On the front of each of a toy robot's shoulders a round silver button is to mark the joint. It sits in a socket 15.15 mm across and 0.7 mm deep, in the middle of a flat white boss about 18.6 mm wide. The socket's floor has a further relief in its centre, 0.3 mm deep and 2.4 mm across at the bottom. The button carries no load, but it is the foremost point of the upper arm and gets knocked in falls, so it must offer little to catch on and mustn't come loose as a small part. With two on every robot, 200,000 are needed a year.

Silver on a white boss is easiest as a piece of its own, painted before it is glued in. ABS takes paint and bonds well to a shell of the same plastic, and a simple two-part mould makes many at once.

The button is a plain disc 15 mm across, which leaves 0.075 mm all round in the socket. Its edge is 1.3 mm high and its face domes to 2.2 mm. So 0.7 mm is held in the socket and only 0.6 mm of edge shows, too little for a fingernail to pry under. The dome lets knocks glance off. The flat back round the relief is glue area, about 170 mm². The gate goes in the middle of the back, where its mark has room in the socket's relief and can't hold the button off its seat. A plain gate from the parting plane reaches only the edge, so a curved tunnel leads from the runner under each button to its middle; the mould still has just two parts.

The part in build123d (millimetres):

```python
"""Shoulder stud."""

import math
from build123d import *

STUD_D = 15


def spot(axis, a, b, h):
    """The point h along the axis; a and b are the other two coordinates, in the order x, y, z."""
    return Vector(*{"x": (h, a, b), "y": (a, h, b), "z": (a, b, h)}[axis])


def turned(axis, centre, profile):
    """The closed profile of corners (radius, h) revolved about a line along the axis; a middle point (radius, h, "arc") makes an arc."""
    points, edges = [spot(axis, centre[0], centre[1] - p[0], p[1]) if axis == "x" else spot(axis, centre[0] + p[0], centre[1], p[1]) for p in profile], []
    for k, p in enumerate(points):
        if len(profile[k]) > 2:
            edges.append(Edge.make_three_point_arc(points[k - 1], p, points[(k + 1) % len(points)]))
        elif len(profile[k - 1]) == 2:
            edges.append(Edge.make_line(points[k - 1], p))
    return Solid.revolve(Face(Wire(edges)), 360, Axis(spot(axis, *centre, 0), spot(axis, 0, 0, 1)))


def dome(r, low, high):
    """The end of a turned profile: a spherical cap from radius r at low to the axis at high."""
    ball = (r**2 + (high - low) ** 2) / (2 * (high - low))
    return [(r, low), (r / 2, high - ball + math.sqrt(ball**2 - r**2 / 4), "arc"), (0, high)]


with BuildPart() as stud:
    add(turned("z", (0, 0), [(0, 0), (STUD_D / 2, 0), *dome(STUD_D / 2, 1.3, 2.2)]))

result = stud.part
```
